- Job: carries the two wheel drives on one side of a small tethered crawler, inside a greased gear housing.
- Datum: midway between the axles on the wheel-side face; x along the robot, z up, in mm.
- Axle bearings 22 × 6 at (±100, 0). Each axle's second bearing sits in the housing, 19 further out.
- Gearmotors at (−47, −21) and (20, −21), on the back: body 26, pilot 12 × 2, four M3 threads on a circle of 20.
- Idler pins, 6 thick, at (−55.46, 15.02) and (53.24, −4.75).
- The housing supports the wheel-side face on ledges beyond x = ±122.5 and on two 8 mm posts at (0, ±19).
- Room: 7.2 thick, but at least 10 at (±127, ±11) and (0, ±19), where screw heads may stand out of the back; housing floor at z = −35; beyond x = ±125 only |z| < 19.5 is free.
- On one side of the robot, neighbours rise into this space: Ø17 at (38, 9), Ø11 at (64.9, 11.6), and a block 13 × 22 at (18.1, 6.6).
- Load: up to 340 N on an idler pin.
- 60 a year.

Every gear centre and two bearing seats depend on this piece, so I mill it from 7 mm 6061-T6 plate and cut seats, motor pilots and pin holes in one set-up. The bearing seats are 6 deep and leave a 1 mm lip that stops the outer ring.

Each axle's bearings stand only 19 mm apart, so a small shift between plate and housing would cock the axle. Two 3 mm dowels at x = ±127 prevent that, with their holes placed from the seats within a zone of 0.03 mm. The housing is still drawn with two round holes, and with these the plate may not go on: they have the same zone, so the two spacings can differ by 0.06 mm, and at 3.02 mm they give the pins only about 0.02 mm. I therefore ask the housing's designer, before plate and housing are made, to keep the hole at x = −127 round, and to make the one at x = 127 a slot along x, 3.02 mm wide, with 0.3 mm of room each way. The first pin then places the plate, and the second only keeps it from turning. Six M3 screws hold the plate on ledges and posts. Two threaded holes take jacking screws, which press on the ledges and push the plate, dowels and all, out of the housing.

Round each motor the outline swells to a lobe of 13.5 mm radius, which ends 0.5 mm above the housing floor. The ends narrow to ±17 mm to pass the corners. Four windows lighten the plate, and two of them let the neighbouring drive's parts through.

CAD program (build123d, mm):

```python
"""Gear plate. It lies flat here: X is the brief's x, Y is the brief's z, and Z runs from the motors' face at 0 to the wheel-side face at 7."""

import functools
import math
from build123d import *

WHEELBASE = 200
AXLE_Y = WHEELBASE / 2
EDGE_BREAK = 0.3
DOWEL_D = 3
DOWEL_DEPTH = 4.5
DOWEL_TIGHT = 2.98
DOWEL_DRILL = (DOWEL_D - 0.2, DOWEL_DEPTH + 0.6)  # diameter and depth
MODULE = 1
PINION_TEETH = 20
IDLER_TEETH = 54
GEAR_TEETH = 40
PLATE_T = 7
PLATE_END = 131
PLATE_HALF = 24
PLATE_TAB = 17
LEDGE_Y = 122.5
PLATE_SCREWS = [*[(y, z) for y in (-127, 127) for z in (-11, 11)], (0, -19), (0, 19)]
PLATE_DOWELS = [(-127, 0), (127, 0)]
PLATE_JACKS = [(-127, 5.5), (127, -5.5)]  # two M3 screws in these push the plate and its dowels out of the housing
PLATE_RIM, WINDOW_R = 4, 5.5
PLATE_WINDOWS = [[(-92, -19), (-58, -19), (-58, 19), (-92, 19)], [(-52, -19), (-6, -19), (-6, 19), (-52, 19)],
                 [(6, -10), (38, -10), (54, 19), (6, 19)], [(40, -19), (92, -19), (92, 19), (61, 19)]]
MOTOR_D = 26
MOTOR_Z = -21
MOTOR_BOLTS = 20
MOTOR_PILOT = 12
MOTOR_Y = {-AXLE_Y: -47, AXLE_Y: 20}  # each motor's place along the plate, by the place of its axle
AXLE_BEARING = 22
AXLE_BEARING_W = 6
PIN_D = 6
IDLER_HUB_D = 16
BEARING_FIT = 0.01
PIN_FIT = 0.03
AXLE_SEAT = AXLE_BEARING - BEARING_FIT
PIN_HOLE = PIN_D - PIN_FIT
G18 = 9.73  # ISO 228 G1/8
HULL_CORNER = 5.5
SOCKET_THREAD = 16
VALVE_THREAD = 10
THREADS = {2: (0.4, 1.6, 2.4), 2.5: (0.45, 2.05, 2.9), 3: (0.5, 2.5, 3.4), 4: (0.7, 3.3, 4.5), 5: (0.8, 4.2, 5.5), 6: (1, 5, 6.6),
           G18: (0.907, 8.8, 10), VALVE_THREAD: (1, 9, 11), SOCKET_THREAD: (1.5, 14.5, 17)}
HEADS = {"ISO4762": {2: (3.8, 2, 1.5), 2.5: (4.5, 2.5, 2), 3: (5.5, 3, 2.5), 4: (7, 4, 3)},
         "ISO7380": {3: (5.7, 1.65, 2), 5: (9.5, 2.75, 3)},
         "ISO10642": {2.5: (5.6, 1.55, 1.5), 3: (6.72, 1.86, 2), 4: (8.96, 2.48, 2.5)},
         "ISO7045": {2: (4, 1.6, 1.2)},
         "ISO4026": {3: (3, 0, 1.5), 4: (4, 0, 2)}}
HANG = (Align.CENTER, Align.CENTER, Align.MAX)


def polar(r, angle, about=(0, 0)):
    return about[0] + r * math.cos(math.radians(angle)), about[1] + r * math.sin(math.radians(angle))


def bearing_to(a, b):
    return math.degrees(math.atan2(b[1] - a[1], b[0] - a[0]))


def bolt_circle(d, about=(0, 0), count=4, first=45):
    return [polar(d / 2, first + 360 * k / count, about) for k in range(count)]


def idler_centre(gear, pinion, teeth):
    """The upper of the two places where an idler meshes with both the gear and the pinion."""
    a, b, span = MODULE * (GEAR_TEETH + teeth) / 2, MODULE * (PINION_TEETH + teeth) / 2, math.dist(gear, pinion)
    swing = math.degrees(math.acos((a * a + span * span - b * b) / (2 * a * span)))
    return max((polar(a, bearing_to(gear, pinion) + way * swing, gear) for way in (1, -1)), key=lambda p: p[1])


MOTORS = {u: (y, MOTOR_Z) for u, y in MOTOR_Y.items()}
IDLERS = {u: idler_centre((u, 0), motor, IDLER_TEETH) for u, motor in MOTORS.items()}


def on_z(z, out, spots):
    return [Location(Plane((x, y, z), x_dir=(1, 0, 0), z_dir=(0, 0, out))) for x, y in spots]


def drill(places, d, depth):
    with Locations(*places):
        Cylinder(d / 2, depth, align=HANG, mode=Mode.SUBTRACT)


def dowel_holes(places, d):
    """Blind reamed holes, and the drill's hole beyond them."""
    drill(places, d, DOWEL_DEPTH)
    drill(places, *DOWEL_DRILL)


def clear(places, d, depth):
    drill(places, THREADS[d][2], depth)


def cone(places, d, small):
    with Locations(*places):
        Cone(small / 2, d / 2, (d - small) / 2, align=HANG, mode=Mode.SUBTRACT)


def lead_in(places, d):
    cone(places, d + 2 * EDGE_BREAK, d)


def counterbore_size(d):
    head, high, _ = HEADS["ISO4762"][d]
    return round(head + 0.45, 1), high + 0.2


def counterbore(places, d, depth):
    clear(places, d, depth)
    drill(places, *counterbore_size(d))


def outline(points, radius=0):
    with BuildSketch() as sketch:
        area = sum(a[0] * b[1] - b[0] * a[1] for a, b in zip(points, [*points[1:], points[0]]))
        Polygon(*(points if area > 0 else points[::-1]), align=None)
        if radius:
            fillet(sketch.vertices(), radius)
    return sketch.sketch


def discs(spots, radius):
    return [Pos(*spot) * Face(Wire.make_circle(radius)) for spot in spots]


def grown(sketch, by):
    shape = Sketch([Face(face.outer_wire().offset_2d(by)) for face in sketch.faces()])
    islands = [Face(wire.offset_2d(-by)) for face in sketch.faces() for wire in face.inner_wires()]
    return shape - islands if islands else shape


def milled(room, radius):
    """The room with the corner radius that a cutter leaves."""
    return grown(grown(room, -radius), radius)


def blended(shape, radius):
    """The shape with the radius that a cutter leaves in its inside corners."""
    return grown(grown(shape, radius), -radius)


def upright(sketch, z0, z1, mode=Mode.ADD):
    """Extrudes a sketch in (X, Y) from z0 to z1."""
    extrude(Pos(0, 0, z0) * sketch, amount=abs(z1 - z0), dir=(0, 0, math.copysign(1, z1 - z0)), mode=mode)


PLATE_PINS = list(IDLERS.values())
PLATE_BORES = [(-AXLE_Y, 0), (AXLE_Y, 0)]
PLATE_MOTOR_BOLTS = [spot for motor in MOTORS.values() for spot in bolt_circle(MOTOR_BOLTS, motor)]
PLATE_LIP, PLATE_LOBE, MOTOR_SEAT = 19, 13.5, MOTOR_PILOT + 0.03


@functools.cache
def plate_outline():
    waist = LEDGE_Y - 10
    half = [(PLATE_END, -PLATE_TAB), (PLATE_END, PLATE_TAB), (waist + 10, PLATE_TAB), (waist, PLATE_HALF)]
    upper = [*half[1:], *[(-y, z) for y, z in half[:0:-1]]]
    shape = outline([*upper, *[(y, -z) for y, z in upper[::-1]]], 4) + discs(MOTORS.values(), PLATE_LOBE)
    return blended(shape, HULL_CORNER)


@functools.cache
def plate_windows():
    """They lighten the plate, and two of them clear the neighbours that rise into its space on one side of the robot."""
    bosses = [*discs(PLATE_BORES, AXLE_BEARING / 2 + PLATE_RIM), *discs(MOTORS.values(), MOTOR_D / 2 + PLATE_RIM / 2), *discs(PLATE_PINS, IDLER_HUB_D / 2)]
    return [milled(outline(window) - bosses, WINDOW_R) for window in PLATE_WINDOWS]


with BuildPart() as plate:
    upright(plate_outline(), 0, PLATE_T)
    drill(on_z(PLATE_T, 1, PLATE_BORES), AXLE_SEAT, AXLE_BEARING_W)
    drill(on_z(PLATE_T, 1, PLATE_BORES), PLATE_LIP, PLATE_T)
    lead_in(on_z(PLATE_T, 1, PLATE_BORES), AXLE_SEAT)
    drill(on_z(PLATE_T, 1, MOTORS.values()), MOTOR_SEAT, PLATE_T)
    lead_in(on_z(0, -1, MOTORS.values()), MOTOR_SEAT)
    counterbore(on_z(PLATE_T, 1, PLATE_MOTOR_BOLTS), 3, PLATE_T)
    drill(on_z(PLATE_T, 1, PLATE_PINS), PIN_HOLE, PLATE_T)
    dowel_holes(on_z(PLATE_T, 1, PLATE_DOWELS), DOWEL_TIGHT)
    clear(on_z(PLATE_T, 1, PLATE_SCREWS), 3, PLATE_T)
    drill(on_z(PLATE_T, 1, PLATE_JACKS), 3, PLATE_T)
    for window in plate_windows():
        upright(window, 0, PLATE_T, Mode.SUBTRACT)

result = plate.part
```
